This piece joins a NEMA 23 motor (38.1 mm spigot up to 2 high, M4 screws on a 47.14 mm square) to a planetary gearbox; heights are in mm from the motor's face. It locates a 28 x 7 input bearing both ways at 13.5 to 20.5, backs a 26 x 31.5 shim at 21.45 under a sliding 32 x 7 bearing, and meets a steel ring gear at 19.5, which has a 45 register 4.5 deep, a 42 bore beyond and four M4 threads on a 52 circle, 22.5 degrees off the square's centre lines. A 25 mm clamp hub turns inside up to 10.9, its 7 mm screw heads (6.7 high, 7.3 off the axis, sweeping 29) to be reached from outside, and a carrier turns from 29 up; the joint holds 8 N m and keeps grease in, the sliding bearing adds 256 N sideways and 200 N endways; 1,500 a year, under 0.2 kg.

The mass limit settles the material: this shape is about 52 cm³, so 0.14 kg in 6061-T6 and 0.41 kg in steel. It is turned from both sides of a sawn square bar, 60 mm wide, which leaves room for the motor threads at the corners.

From the motor side come the 38.12 recess, a 32 mm room for the hub and the 28 mm bearing seat, with a circlip groove below the bearing and a lip above it. From the other side come the 44.99 spigot and the 32 mm seat, in a 41 mm boss that passes inside the ring's 42 mm bore and stops at 28.5, clear of the carrier.

The spigot's gland is 43.4 mm across, so a 1 mm O-ring is squeezed to 0.8 against the register. An 8 mm side hole, 7 high and 7.3 off the axis, passes the clamp screws as well as their key. The case screws sit in counterbores 9 deep, below the motor's face.

The model, in OpenSCAD:

```openscad
// Motor adapter. Origin: the motor face.

$fn = 192;
eps = 0.01;

BODY_D = 60;
RING_D = 58;
TAPER_L = 5;
ADAPTER_L = 19.5;
RING_L = 22;
HOUSING_L = 15.5;
FLANGE_W = 60;
FLANGE_CORNER_D = 80;
FLANGE_CORNER_L = 11.5;
// the side hole, which leads to a clamp screw
ACCESS_D = 8;
ACCESS_Z = 7;
CLAMP_X = 7.3;
REGISTER_D = 45;
REGISTER_PLAY = 0.01;
// on the adapter
SPIGOT_D = REGISTER_D - REGISTER_PLAY;
SPIGOT_L = 4;
BOSS_D = 41;
BOSS_L = 9;
GLAND_D = 43.4;
GLAND_W = 1.4;
GLAND_AT = 1.2;
EDGE = 0.3;  // lead-in on fits
PILOT_L = 2.5;
HOLE_CIRCLE = 52;
TAP_DRILL = 3.3;  // M4
RECESS_D = 38.12;  // H7: the play lets the motor settle on the hub's axis
RECESS_L = 2.5;
MOTOR_SQUARE = 47.14;
MOTOR_THREAD = 4;
MOTOR_DEPTH = 8;
MOTOR_DRILLED = 10;
CLAMP_ROOM_D = 32;
CLAMP_ROOM_L = 10;
SCREW_ANGLE = -22.5;
CLEAR_D = 4.3;
COUNTERBORE_D = 7.3;  // for the case screws' 7 mm heads
SCREW_GRIP = 10.5;
FRONT_LIP_L = 1;
FRONT_W = 11;
REAR_OD = 32;
REAR_W = 7;
SLIM_OD = 28;
SLIM_W = 7;
LIP_D = 26;
ABUTMENT_L = 0.4;
SHIM_T = 0.5;
END_PLAY = 0.05;
BORE_GROOVE_D = 29.4;
BORE_GROOVE_W = 1.3;
KEEPER_T = 0.5;
CARRIER_L = 17.6;
JAW_L = 8.4;
NECK_L = 1.8;
COLLAR_L = 0.8;
HUB_SEAT = JAW_L + NECK_L + COLLAR_L;
Z_HOUSING = ADAPTER_L + RING_L;
Z_FACE = Z_HOUSING + HOUSING_L;
Z_FRONT = Z_FACE + PILOT_L - FRONT_LIP_L - FRONT_W;
Z_CARRIER = Z_FRONT - ABUTMENT_L - CARRIER_L;
Z_REAR = Z_CARRIER - KEEPER_T - REAR_W;
Z_SHIM = Z_REAR - END_PLAY - SHIM_T;
Z_HUB = RECESS_L;
Z_INPUT = Z_HUB + HUB_SEAT;

lip = Z_INPUT + SLIM_W;
groove = Z_INPUT - BORE_GROOVE_W;
gland = ADAPTER_L + GLAND_AT;
step = ADAPTER_L + SPIGOT_L;
top = ADAPTER_L + BOSS_L;

// A turned piece, from its [diameter, height] corners.
module turned(corners) {
    rotate_extrude()
        polygon([for (c = corners) [c[0] / 2, c[1]]]);
}

// A stepped hole that goes up from the motor face.
module counterbore_hole(d, bore_d, bore_depth, depth) {
    translate([0, 0, -eps]) {
        cylinder(d = d, h = depth + eps);
        cylinder(d = bore_d, h = bore_depth + eps);
    }
}

module blank() {
    intersection() {
        turned([
            [RECESS_D + 2 * EDGE, 0], [FLANGE_CORNER_D, 0], [FLANGE_CORNER_D, FLANGE_CORNER_L],
            [BODY_D, ADAPTER_L - TAPER_L], [RING_D, ADAPTER_L], [SPIGOT_D, ADAPTER_L],
            [SPIGOT_D, gland], [GLAND_D, gland], [GLAND_D, gland + GLAND_W], [SPIGOT_D, gland + GLAND_W],
            [SPIGOT_D, step - EDGE], [SPIGOT_D - 2 * EDGE, step], [BOSS_D, step], [BOSS_D, top],
            [REAR_OD + 2 * EDGE, top], [REAR_OD, top - EDGE], [REAR_OD, Z_SHIM],
            [LIP_D, Z_SHIM], [LIP_D, lip], [SLIM_OD, lip], [SLIM_OD, Z_INPUT], [BORE_GROOVE_D, Z_INPUT],
            [BORE_GROOVE_D, groove], [SLIM_OD, groove],
            [SLIM_OD, CLAMP_ROOM_L + EDGE], [SLIM_OD + 2 * EDGE, CLAMP_ROOM_L],
            [CLAMP_ROOM_D, CLAMP_ROOM_L], [CLAMP_ROOM_D, RECESS_L], [RECESS_D, RECESS_L], [RECESS_D, EDGE]
        ]);
        translate([-FLANGE_W / 2, -FLANGE_W / 2, -eps])
            cube([FLANGE_W, FLANGE_W, top + 2 * eps]);
    }
}

difference() {
    blank();

    for (i = [0:3])
        rotate([0, 0, SCREW_ANGLE + i * 90])
            translate([HOLE_CIRCLE / 2, 0, 0])
                counterbore_hole(CLEAR_D, COUNTERBORE_D, ADAPTER_L - SCREW_GRIP, ADAPTER_L + eps);

    for (x = [-1, 1], y = [-1, 1])
        translate([x * MOTOR_SQUARE / 2, y * MOTOR_SQUARE / 2, 0])
            counterbore_hole(TAP_DRILL, MOTOR_THREAD, MOTOR_DEPTH, MOTOR_DRILLED);

    translate([CLAMP_X, 0, ACCESS_Z])
        rotate([90, 0, 0])
            cylinder(d = ACCESS_D, h = FLANGE_W / 2 + eps);
}
```
